- Datum: ball's centre, z toward this half's pole, which points down in use; mm.
- Closes a 200 mm ball round a 164 g drone and is its foot; 1.5 m falls, 0 to 45 °C.
- A battery pack 67.2 x 28.4 passes through the pole.
- Seam: level at z 14.8 around azimuths 72°k (±12.2°), level at z -13.8 around 36° + 72°k (±15.6°), slanting between.
- Strut ends at 72°k: z 13.6 to 15.8, 16 wide, out to radius 95.6, needing 0.8 of radial float. A 1.6 screw passes each at radius 92.2 from the pole's side.
- At each z -13.8 stretch the other half has a groove 14.4 x 1.4 x 2.0 at radius 96, and two slots 8 wide, 9.2 apart, 2.2 deep. Their outer wall is at radius 93, with a ledge 0.8 deep and 3.8 wide, 1.2 beyond the seam.
- Closed by hand; 30,000 yearly.

Closing by hand into slots only 2.2 mm deep is the hard part. A plain hook 2.05 mm tall and 0.9 mm thick, bent 0.5 mm at its barb, 1.35 mm from the root, would strain 1.5 x 0.9 x 0.5 / 1.35² = 37 %. I stand each hook on an 8 mm bar between two 1 mm windows; the bar twists instead. The outer window also lets the mould reach the barb, so no slide is needed.

Between the hooks' barbs and the ball's surface stands a tongue, 14 x 1.2 mm. Its 16.6 mm² root takes side loads, against 5.4 mm² for the two hooks.

The material is an impact copolymer of PP, moulded along z. It flexes in falls and suits the twisting bars. Ribs 2 mm thick form a football lattice. The ring at the pole opens 95.8 mm, enough for the pack's 73 mm diagonal, and its flat rim is the foot.

At the strut pads, recesses out to a radius of 96.4 mm leave the float, and 1.9 mm holes pass the screws.

The part in FreeCAD (millimetres):

```python
"""Lower cage."""

import math
import FreeCAD as App
import Part
from FreeCAD import Vector

DRAFT = 1
SHUT_OFF = 3  # lean of the faces on which a mould's halves shut
BALL_R = 100
RIB_T = 2
RIM_Z = 86.2
RING_R = 47.9
RING_T = 1.5
BELT_Z = 13  # from here to the seam the inside is a cone, so that the core draws
BELT_DRAFT = 0.6
SECTORS = 5
SECTOR = 360 / SECTORS
KNEE_SKEW = 16  # the parting leaves a rib at this angle to the ball
SILL_RISE = 1.5  # draft of a window's level walls, over the ball's radius
LOWER_WINDOWS = {
    "pentagon": [(0, 70.8, 4), (21.6, 47.5, 6), (11.2, 17.1, 7)],
    "hexagon": [(12.5, 44.8, 9), (22.8, 15.5, 9), (14.3, -12.4, 7)],
    "crown": [(34.2, 78.8, 3), (34, 73, 4), (11.8, 48.6, 6)],
    "knees": [(20.8, 46.4), (22.1, 15.4)],
}
HIGH_SEAM_Z, LOW_SEAM_Z = 13.8, -14.8  # the halves meet along the middle of the zigzag ribs; measured upward in use, so the part's z has the opposite sign
HIGH_SEAM_AZ, LOW_SEAM_AZ = 15.6, 12.2
PAD_IN, PAD_OUT = 88.2, 97.7
PAD_CLEAR = 0.3  # a pad ends outside the rib above it, so that the cavity reaches it
PAD_W, PAD_FLARE, PAD_CORNER = 20.8, 8, 2.5
PAD_PROUD = 0.15
SLOT_PITCH = 9.2
SLOT_H = 2.2
SLOT_END = 93
LEDGE_H = 1.2
HOOK_T, HOOK_W, HOOK_BITE, HOOK_PLAY = 0.9, 3, 0.5, 0.1
HOOK_FACE = SLOT_END - HOOK_PLAY
SPRING_L, SPRING_GAP = 8, 1  # each hook stands on a bar between two windows, which twists to let it in
KEY_R = 96
KEY_L = 14
KEY_T = 1.2
KEY_H = 1.8
SNAP_PLAY = 0.15  # under every barb, so that it still drops in at the moulding's limits
PAD_HOLE_R = 92.2
CLEAR_D = 1.9
DECK_Z = -13.6  # top of the strut ends, also measured upward in use
HEAD_FLOAT = 0.8
HEAD_W, HEAD_END, HEAD_T, HEAD_PLAY = 16, 95.6, 2.2, 0.3  # the strut's T between the pads
UP = Vector(0, 0, 1)


def tan(degrees):
    return math.tan(math.radians(degrees))


def polar(radius, azimuth, z=0):
    return Vector(radius * math.cos(math.radians(azimuth)), radius * math.sin(math.radians(azimuth)), z)


def ball_radius(z, radius=BALL_R):
    return math.sqrt(radius**2 - z**2)


def on_ball(azimuth, z):
    return polar(ball_radius(z), azimuth, z)


def ball_slice(radius, bottom, top):
    """The part of a ball between two levels."""
    return Part.makeSphere(radius, Vector(), UP, math.degrees(math.asin(bottom / radius)), math.degrees(math.asin(top / radius)), 360)


def around(shapes, start=0):
    """Copies of the shapes in every sector."""
    return [shape.rotated(Vector(), UP, start + k * SECTOR) for k in range(SECTORS) for shape in shapes]


def round_corner(before, corner, after, radius):
    """Start, middle and end of the arc that rounds a corner."""
    back = (before - corner).normalize()
    ahead = (after - corner).normalize()
    half = back.getAngle(ahead) / 2
    inward = (back + ahead).normalize()
    reach = radius / math.tan(half)
    return corner + back * reach, corner + inward * (radius / math.sin(half) - radius), corner + ahead * reach


def outline(arcs):
    """A closed wire of arcs, joined by straight lines."""
    edges = []
    for arc, following in zip(arcs, arcs[1:] + arcs[:1]):
        edges.append(Part.Arc(*arc).toShape())
        edges.append(Part.LineSegment(arc[2], following[0]).toShape())
    return Part.Wire(edges)


def window(corners, first_eye, side_eyes, last_eye):
    """A window with flat walls and round corners, centred on +x. Each wall's plane passes through two corners and its eye."""
    points = [on_ball(az, z) for az, z, _ in corners] + [on_ball(-az, z) for az, z, _ in corners[::-1] if az]
    radii = [r for *_, r in corners] + [r for az, _, r in corners[::-1] if az]
    eyes = [Vector(*eye) for eye in (first_eye, *side_eyes, last_eye, *side_eyes[::-1])]
    walls = [(points[k - 1] - eyes[k]).cross(point - eyes[k]) for k, point in enumerate(points)]
    rays = [wall.cross(following) for wall, following in zip(walls, walls[1:] + walls[:1])]
    axis = Vector()
    for p in points:
        axis = axis + p
    axis.normalize()
    sections = []
    for depth in (min(p.dot(axis) for p in points) - RIB_T - 0.8, BALL_R + 0.5):
        ends = [p + ray * ((depth - p.dot(axis)) / ray.dot(axis)) for p, ray in zip(points, rays)]
        count = len(ends)
        sections.append(outline([round_corner(ends[k - 1], ends[k], ends[(k + 1) % count], radii[k]) for k in range(count)]))
    return Part.makeLoft(sections, True, True)


def hexagon_window(corners):
    centre = (0, 0, 0)
    return window(corners, (0, 0, corners[0][1] - SILL_RISE), [centre, centre], (0, 0, corners[-1][1] + SILL_RISE))


def cage_inside(bottom):
    """The room inside a cage half, from the ring's underside down to bottom."""
    inner = BALL_R - RIB_T
    ceiling = RIM_Z - RING_T
    belt = ball_radius(BELT_Z, inner)
    dome = ball_slice(inner, BELT_Z, ceiling)
    skirt = Part.makeCone(belt + (BELT_Z - bottom) * tan(BELT_DRAFT), belt, BELT_Z - bottom, Vector(0, 0, bottom))
    return dome.fuse(skirt)


def beyond_seam(seam):
    """All that lies on the other half's side of the zigzag seam."""
    (top_az, top), (foot_az, foot) = seam
    flank = on_ball(top_az, top).cross(on_ball(SECTOR / 2 - foot_az, foot))
    sections = []
    for x in (0.6 * BALL_R, 1.6 * BALL_R):
        side = [(-(flank.x * x + flank.z * z) / flank.y, z) for z in (foot - 1, top)]
        points = [Vector(x, y, z) for y, z in side] + [Vector(x, -y, z) for y, z in side[::-1]]
        sections.append(Part.makePolygon(points + points[:1]))
    tooth = Part.makeLoft(sections, True, True)
    beyond = Part.makeCylinder(2 * BALL_R, BALL_R, Vector(0, 0, foot - BALL_R))
    return beyond.multiFuse(around([tooth])).removeSplitter()


def pad_inner(windows):
    """How far from the axis the pads of the pentagons and the hexagons begin."""
    return PAD_IN, max(PAD_IN, round(ball_radius(windows["hexagon"][0][1]) + PAD_CLEAR, 1))


def sill_plane(sill, lift):
    """A point of the plane and its normal."""
    corner = on_ball(*sill[:2])
    return corner + Vector(0, 0, lift), Vector(SILL_RISE, 0, corner.x)


def pad(seam_z, sill, inner):
    """A pad on +x, from the seam up to the sill of its window."""
    slope = tan(PAD_FLARE)
    sections = []
    for rise in (0, sill[1] - seam_z + 1):
        z = seam_z + rise
        grow = rise * tan(DRAFT)
        outer = PAD_OUT + grow
        near = inner - grow
        near_y = PAD_W / 2 - grow * slope + grow / math.cos(math.radians(PAD_FLARE))
        # the flared side meets the outer arc
        start = near_y - near * slope
        far = (math.sqrt(outer**2 * (1 + slope**2) - start**2) - start * slope) / (1 + slope**2)
        far_y = start + far * slope
        far_right, far_left = Vector(far, -far_y, z), Vector(far, far_y, z)
        near_right, near_left = Vector(near, -near_y, z), Vector(near, near_y, z)
        sections.append(outline([
            (far_right, Vector(outer, 0, z), far_left),
            round_corner(far_left, near_left, near_right, PAD_CORNER + grow),
            round_corner(near_left, near_right, far_right, PAD_CORNER + grow),
        ]))
    block = Part.makeLoft(sections, True, True)
    return block.cut(Part.makeCylinder(BALL_R, BALL_R, *sill_plane(sill, PAD_PROUD)))


def knee_plane(knee):
    """The mould's parting across one side of a window on +x: the core lies inboard of it, the cavity outboard."""
    azimuth, z = knee
    return polar(ball_radius(z, BALL_R - RIB_T / 2), azimuth, z), polar(1, azimuth - KNEE_SKEW, tan(SHUT_OFF))


def knee_reliefs(knee):
    """Four slivers off the ribs at a window's widest points, so that nothing overhangs the core below or the cavity above."""
    origin, normal = knee_plane(knee)
    outward, along = polar(1, knee[0]), polar(1, knee[0] + 90)
    outboard = Part.makeCylinder(BALL_R, BALL_R, origin, normal)
    reliefs = []
    for reach in (-22, 16):
        sections = []
        for rise in (0, reach):
            grow = abs(rise) * tan(DRAFT)
            corners = [(-5 - grow, -9 - grow), (5 + grow, -9 - grow), (5 + grow, grow), (-5 - grow, grow)]
            points = [origin + outward * x + along * y + UP * rise for x, y in corners]
            sections.append(Part.makePolygon(points + points[:1]))
        sliver = Part.makeLoft(sections, True, True)
        sliver = sliver.cut(outboard) if reach < 0 else sliver.common(outboard)
        reliefs += [sliver, sliver.mirror(Vector(), Vector(0, 1, 0))]
    return reliefs


def cage_shell(windows, seam):
    """Ribs, ring and plain pads of one half, pole up, a pentagon on +x."""
    pentagon, hexagon, crown = windows["pentagon"], windows["hexagon"], windows["crown"]
    centre, neck_eye = (0, 0, 0), (8, 0, 0)
    low = seam[1][1] - 2
    five = window(pentagon, centre, [centre, centre], (0, 0, pentagon[-1][1] + SILL_RISE))
    six = hexagon_window(hexagon)
    top = window(crown, (on_ball(*crown[0][:2]).x + 2, 0, 0), [neck_eye, centre], (0, 0, crown[-1][1] - SILL_RISE))
    shell = ball_slice(BALL_R, low, RIM_Z)
    shell = shell.cut(Part.makeCylinder(RING_R, 2 * BALL_R, Vector(0, 0, -BALL_R)))
    shell = shell.cut(cage_inside(low - 1))
    shell = shell.cut(beyond_seam(seam))
    shell = shell.cut(around([five]))
    shell = shell.cut(around([six], SECTOR / 2))
    shell = shell.cut(around([top], SECTOR / 2))
    for k, sill in enumerate((pentagon[-1], hexagon[-1])):
        reliefs = knee_reliefs(windows["knees"][k])
        shell = shell.cut(around(reliefs, k * SECTOR / 2))
        plain = pad(seam[k][1], sill, pad_inner(windows)[k])
        shell = shell.multiFuse(around([plain], k * SECTOR / 2)).removeSplitter()
    return shell


LOWER_SEAM = ((LOW_SEAM_AZ, -LOW_SEAM_Z), (HIGH_SEAM_AZ, -HIGH_SEAM_Z))
SEAT_L, SEAT_W = HEAD_END + HEAD_FLOAT - PAD_IN + 1, HEAD_W + 2 * HEAD_PLAY


def key(z):
    """A high pad's tongue on +x, down from the seam at z."""
    tongue = Part.makeBox(KEY_T, KEY_L, KEY_H, Vector(KEY_R - KEY_T / 2, -KEY_L / 2, z - KEY_H))
    upright = [e for e in tongue.Edges if abs(e.CenterOfMass.z - (z - KEY_H / 2)) < 0.01]
    tongue = tongue.makeFillet(0.45, upright)
    return tongue.makeChamfer(0.35, [e for e in tongue.Edges if e.CenterOfMass.z < z - KEY_H + 0.01])


def make_lower_cage():
    """Built pole up, like the upper half, and turned over in the product."""
    root, catch, tip = -HIGH_SEAM_Z, -HIGH_SEAM_Z - LEDGE_H - SNAP_PLAY, -HIGH_SEAM_Z - SLOT_H + SNAP_PLAY
    face, back, barb = HOOK_FACE, HOOK_FACE - HOOK_T, SLOT_END + HOOK_BITE
    profile = [(back, root), (back, tip), (face, tip), (barb, catch - 0.15), (barb, catch), (face, catch), (face, root), (back, root)]
    hook = Part.Face(Part.makePolygon([Vector(x, -HOOK_W / 2, z) for x, z in profile])).extrude(Vector(0, HOOK_W, 0))
    windows = [Part.makeBox(SPRING_GAP, SPRING_L, SLOT_H, Vector(x, -SPRING_L / 2, root)) for x in (face, back - SPRING_GAP)]
    tongue = key(root)
    places = [Vector(0, y, 0) for y in (-SLOT_PITCH / 2, SLOT_PITCH / 2)]

    cage = cage_shell(LOWER_WINDOWS, LOWER_SEAM)
    cage = cage.multiFuse(around([tongue], SECTOR / 2)).removeSplitter()
    cage = cage.cut(around([w.translated(place) for w in windows for place in places], SECTOR / 2))
    cage = cage.multiFuse(around([hook.translated(place) for place in places], SECTOR / 2)).removeSplitter()
    seat = Part.makeBox(SEAT_L, SEAT_W, HEAD_T, Vector(PAD_IN - 1, -SEAT_W / 2, -DECK_Z))  # seats for the struts
    cage = cage.cut(around([seat]))
    hole = Part.makeCylinder(CLEAR_D / 2, 2 * HEAD_T, Vector(PAD_HOLE_R, 0, -DECK_Z))
    cage = cage.cut(around([hole]))
    return cage.removeSplitter()


result = make_lower_cage()
Part.show(result)
```
